A gear motor makes an animal's head nod by turning continuously. Design the crank on its shaft; we build 20 a year.

Datum: the shaft's axis and the motor's mounting face. The shaft is 12 mm thick, ends 24 mm from the face, and has a 4 x 4 mm key. A rod with ball ends, fixed by an M8 screw, links the crank to a lever 100 mm long, which must swing between 15° and 16° each way. The motor gives 15 N m, and 22 N m before it is cut off.

Once a turn the crank must pass over a home switch 8 mm across, 47 mm from the axis, whose face stands 10 mm from the mounting face. It senses steel at up to 2 mm. A hood's walls stand 58 mm from the axis.

A lever of 100 mm swings by asin(throw / 100). A throw of 27 mm gives 15.7°, so the rod's M8 thread goes there.

The crank is one flat arm of S355, laser-cut, then drilled, tapped, broached for the key and zinc-plated. Its tip runs on to 52 mm, past the rod's hole, and serves as the flag for the switch. It passes 1 mm above the switch's face and 6 mm inside the hood.

Thickness is 12 mm because of the key. At 22 N m the key presses with 3.7 kN on a strip 12 x 1.8 mm, or 170 MPa. Half the thickness would bring that to 340 MPa, close to yield.

The hub is 30 mm across. An M5 set screw through its side stops the crank from creeping along the shaft. The rod pulls with 22 / 0.027 = 815 N in mid-swing, which the arm carries easily; a jam near either end of the swing would load it more.

CAD program (build123d, mm):

```python
"""Pitch crank. The shaft's axis is z, and the crank's underside lies on z = 0, which is 11 mm from the motor's mounting face."""

import math
from typing import NamedTuple
from build123d import *

THIN = 3
THICK = 8
SLIP = 0.02
YAW_Y = -470
UCP_CENTRE = 33.3
YOKE_Z = 910
YOKE_TOP = YOKE_Z + THICK
PITCH_AHEAD = 120
PITCH_Y, PITCH_Z = YAW_Y - PITCH_AHEAD, YOKE_TOP + UCP_CENTRE
BEAM = 25


class Unit(NamedTuple):
    """A size of crank drive. Heights are measured from the motor's mounting face."""
    shaft: float
    crank: tuple  # its underside and its top
    flag: float  # reach of the crank's tip, which the home switch sees
    switch: float  # the switch's distance from the shaft
    screws: list  # the motor's fixing holes
    pin: int  # bore and thread of the rod ends
    spacer: float
    ball: float  # width of the rod end's ball
    shank: float  # from the ball to the end of the shank
    engaged: float  # of the rod in each shank
    fixing: int  # thread of the motor's screws
    boss: float  # hole for the motor's boss


LARGE = Unit(12, (11, 23), 52, 47, [(25.5 * math.cos(math.radians(a)), 25.5 * math.sin(math.radians(a))) for a in (60, 180, 300)], 8, 5, 12, 36, 14, 6, 23)  # three M6 on a 51 circle
SHAFT_FLAT = 3
SWITCH_GAP = 1
LARGE_HUB = 30
KEY = 4
KEYWAY = 7.8


class Linkage:
    """A motor with its crank, and a rod from there to a lever's pin. centre and pin lie in the motor's mounting face; ahead points away from the motor's can,
    and the home switch lies park degrees from there."""

    def __init__(self, unit, centre, axis, ahead, pin, crank, rod, branch=1, beyond=False, park=0):
        self.unit, self.centre, self.axis, self.pin, self.throw, self.length = unit, Vector(centre), Vector(axis), Vector(pin), crank, rod
        span = self.pin - self.centre
        angle = math.degrees(math.acos(max(-1, (crank ** 2 + span.length ** 2 - rod ** 2) / (2 * crank * span.length))))
        arm = span.normalized().rotate(Axis((0, 0, 0), axis), branch * angle)
        self.crank_pin = self.centre + arm * crank
        self.motor, self.turned = Plane(centre, ahead, axis).location, Plane(centre, arm, axis).location
        self.crank = self.turned * Pos(0, 0, unit.crank[0])
        self.switch = self.motor * Rot(0, 0, park) * Pos(unit.switch, 0, unit.crank[0] - SWITCH_GAP)
        level = self.axis * (unit.crank[1] + unit.spacer + unit.ball / 2)
        self.eyes = [self.crank_pin + level, self.pin + level]
        way = (self.eyes[1] - self.eyes[0]).normalized()
        self.ends = [Plane(eye, self.axis.cross(out), out).location for eye, out in zip(self.eyes, (-way, way))]
        self.nuts = [end * Pos(0, 0, -unit.shank) * Rot(180, 0, 0) for end in self.ends]
        self.rod, self.rod_length = self.ends[0] * Pos(0, 0, unit.engaged - unit.shank), rod - 2 * (unit.shank - unit.engaged)
        self.heads = [self.axis, -self.axis if beyond else self.axis]  # beyond: the lever lies on the far side of the rod
        self.bolts = [Plane(eye + up * unit.ball / 2, way, up).location for eye, up in zip(self.eyes, self.heads)]
        self.spacers = [bolt * Pos(0, 0, -unit.ball - unit.spacer) for bolt in self.bolts]


def rocker(unit, pivot, axis, ahead, middle, toward, lever, crank, rod, drawn=0, **more):
    """A crank and rocker that swings evenly about the lever's direction middle; the crank lies in the direction toward, and the lever is drawn turned from middle."""
    pivot, middle = Vector(pivot), Vector(middle)
    centre = pivot + middle * math.sqrt(lever ** 2 - crank ** 2) + Vector(toward) * rod
    return Linkage(unit, centre, axis, ahead, pivot + middle.rotate(Axis((0, 0, 0), axis), drawn) * lever, crank, rod, **more)


def slope(angle):
    """The direction that rises by an angle from +y."""
    return Vector(0, math.cos(math.radians(angle)), math.sin(math.radians(angle)))


X, Y, Z = Vector(1, 0, 0), Vector(0, 1, 0), Vector(0, 0, 1)
PITCH = rocker(LARGE, (BEAM / 2 + THICK - LARGE.crank[1], PITCH_Y, PITCH_Z), X, Z, slope(78), slope(-12), 100, 27, 170, branch=-1)  # 15.7 degrees each way; parks level


def arm(a, ra, b, rb):
    """The outline of a lever: two circles and their tangents."""
    a, b = Vector(a), Vector(b)
    along = (b - a).normalized()
    left, right = (along.rotate(Axis.Z, s * math.degrees(math.acos((ra - rb) / (b - a).length))) for s in (1, -1))
    return Face(Wire([Edge.make_line(a + right * ra, b + right * rb), Edge.make_three_point_arc(b + right * rb, b + along * rb, b + left * rb),
                      Edge.make_line(b + left * rb, a + left * ra), Edge.make_three_point_arc(a + left * ra, a - along * ra, a + right * ra)]))


def crank(unit, hub, throws, set_screw):
    """The arm lies along x and ends in the flag for the home switch; the set screw stands along y."""
    thick = unit.crank[1] - unit.crank[0]
    with BuildPart() as lever:
        with BuildSketch():
            add(arm((0, 0), hub / 2, (unit.flag - unit.pin - 1, 0), unit.pin + 1))
            Circle((unit.shaft + SLIP) / 2, mode=Mode.SUBTRACT)
            if unit is LARGE:
                Rectangle(KEYWAY, KEY, align=(Align.MIN, Align.CENTER), mode=Mode.SUBTRACT)
            else:
                with Locations((0, SHAFT_FLAT + SLIP)):
                    Rectangle(unit.shaft, THIN, align=(Align.CENTER, Align.MIN))  # the bore is a D, as the shaft is
        extrude(amount=thick)
        with Locations(*[(throw, 0) for throw in throws]):
            Hole(unit.pin / 2)
        with Locations(Plane((0, hub, thick / 2), X, Y)):
            Hole(set_screw / 2, hub)
    return lever.part


unit = LARGE
hub = LARGE_HUB
throws = [PITCH.throw]
set_screw = 5

thick = unit.crank[1] - unit.crank[0]
with BuildPart() as lever:
    with BuildSketch():
        add(arm((0, 0), hub / 2, (unit.flag - unit.pin - 1, 0), unit.pin + 1))
        Circle((unit.shaft + SLIP) / 2, mode=Mode.SUBTRACT)
        if unit is LARGE:
            Rectangle(KEYWAY, KEY, align=(Align.MIN, Align.CENTER), mode=Mode.SUBTRACT)
        else:
            with Locations((0, SHAFT_FLAT + SLIP)):
                Rectangle(unit.shaft, THIN, align=(Align.CENTER, Align.MIN))  # the bore is a D, as the shaft is
    extrude(amount=thick)
    with Locations(*[(throw, 0) for throw in throws]):
        Hole(unit.pin / 2)
    with Locations(Plane((0, hub, thick / 2), X, Y)):
        Hole(set_screw / 2, hub)

result = lever.part
```
